Under the rear end of an aircraft's right boom hangs a short fin that adds side area. It sits against the flat underside of a hollow tail fitting and never has to come off.

Take the front locating hole in that underside as the datum:

- The hole is 4.2 mm in diameter and 3 mm deep. A slot of 5.4 x 4.2 mm lies 80 mm behind it.
- The fitting's outline there is an aerofoil from 101 mm ahead to 219 mm behind, 27.6 mm thick at most, with a wall just under 1 mm. Its centre line lies 0.6 mm outboard of the hole.
- The underside is open but for a bridge at the hole and one at the slot, each 10 mm wide and 3 mm thick, and a closed nose that ends 75 mm ahead.
- The ground is 307 mm below. The fin should reach 80 to 120 mm down and lean slightly outward.

Side load is about 12 N at 35 m/s (750 Pa × 0.016 m²). Weight this far aft upsets the balance, so keep it light. It sees rain and sun. Quantity: 150 a year.

With 12 N of side load, weight decides. I print the fin hollow in PA12, with walls of about 1 mm. It is a tapered, leaning shape needed 150 times a year, so no tool pays.

It drops 94 mm and sweeps back from a 316 mm root to a 27 mm tip, leaning out about 15 mm on the way. The root is cut 4 mm short at the nose, so that it doesn't run out to a feather edge. The lowest 15 mm is solid, because the section gets too thin there to hollow.

The top stays open, so loose powder pours out. A bare 1 mm edge would be hard to place and bond. So two bridges, 10 mm wide and 3 mm thick, cross the opening, and a 22 mm land closes the nose.

Each bridge carries a 4 mm peg, 3 mm tall. The front peg locates in the round hole. The rear one can shift lengthwise in its slot, which takes up the scatter between two prints.

Rain that gets into the hollow fitting runs down into the fin. Without a drain, up to about 180 g of water would stay there, far aft. So a 3 mm hole goes through the inboard wall at the floor of the hollow, 78 mm below the top face and 225 mm behind the front peg.

The model, in CadQuery:

```python
"""Lower fin right. x forward, y to the left, z up.

The origin lies on the boom's axis; in the finished part the front locating hole is at (-1015, -9, -33).
The fin is built for the left boom and mirrored."""

import math
import cadquery as cq

FIN_WALL = 0.85
VENTRAL_ROWS = [(-127, 24, -1250, -1277, 5), (-29, 9, -900, -1232, 28)]  # z, out, leading edge, trailing edge, thickness
LOWER_FIN_Z, LOWER_FIN_NOSE = -33, -918  # its point ends 1 thick
FIN_PEG_D = 4
FIN_BRIDGE_W = 10
FIN_BRIDGE_T = 3
FIN_LAND = 22
FIN_DRAIN, FIN_DRAIN_D = (-1240, 11.5, -111), 3  # starts inboard of the fin and ends in its hollow, level with the floor
FIN_DOWELS = (-1015, -1095)


def naca(u):
    """Half thickness of a NACA four-digit section of thickness 1, closed at the trailing edge."""
    return 5 * (0.2969 * math.sqrt(u) - 0.126 * u - 0.3516 * u ** 2 + 0.2843 * u ** 3 - 0.1036 * u ** 4)


def section(row, shares, wall=0.0):
    """A closed section for lofts, through the given shares of the chord and a wall inside the surface."""
    z, out, nose, tail, thick = row
    top = [(-u * (nose - tail), thick * naca(u) + u * 0.9 - wall) for u in shares]
    low = [(x, -y) for x, y in reversed(top)]
    knots = list(range(len(shares)))
    return (
        cq.Workplane("XY", origin=(nose, out, z))
        .spline(top, parameters=knots)
        .lineTo(*low[0])
        .spline(low, parameters=knots)
        .close()
        .val()
    )


def foil_wire(row):
    return section(row, [1 - math.cos(k * math.pi / 32) for k in range(17)])


def core_wire(row, wall, first, last):
    """The room inside a printed section, between two shares of its chord."""
    return section(row, [first + (last - first) * (k / 8) ** 1.5 for k in range(9)], wall)


FIN_PEGS = [(x, VENTRAL_ROWS[1][1]) for x in FIN_DOWELS]


def make_lower_fin_left():
    """Bonded under the fin root, on two pegs."""
    joint = cq.Workplane("XY", origin=(0, 0, LOWER_FIN_Z))

    # the hollow, interrupted by bridges under the pegs and a land at the nose
    floor = [a + (b - a) * 0.15 for a, b in zip(*VENTRAL_ROWS)]
    cores = [
        core_wire(row, FIN_WALL + 0.1, first, 0.95)
        for row, first in ((floor, 0.2), (VENTRAL_ROWS[1], 0.07))
    ]
    bridges = joint.pushPoints([(x, 0) for x in FIN_DOWELS]).box(FIN_BRIDGE_W, 80, 2 * FIN_BRIDGE_T)
    land = joint.center(LOWER_FIN_NOSE - FIN_LAND / 2, 0).box(FIN_LAND, 80, 2 * FIN_BRIDGE_T)
    room = cq.Workplane(obj=cq.Solid.makeLoft(cores, True)).cut(bridges).cut(land)

    # everything below the joint and behind the nose
    x0, z0 = -1300, -140
    space = cq.Workplane("XY", origin=(x0, 0, z0)).box(
        LOWER_FIN_NOSE - x0, 100, LOWER_FIN_Z - z0, centered=(False, True, False)
    )

    pegs = joint.pushPoints(FIN_PEGS).circle(FIN_PEG_D / 2).extrude(FIN_BRIDGE_T)
    drain = cq.Workplane("XZ", origin=FIN_DRAIN).circle(FIN_DRAIN_D / 2).extrude(-10)  # through the inboard wall only

    return (
        cq.Workplane(obj=cq.Solid.makeLoft([foil_wire(row) for row in VENTRAL_ROWS], True))
        .cut(room)
        .intersect(space)
        .union(pegs)
        .cut(drain)
    )


result = make_lower_fin_left().mirror("XZ")
```
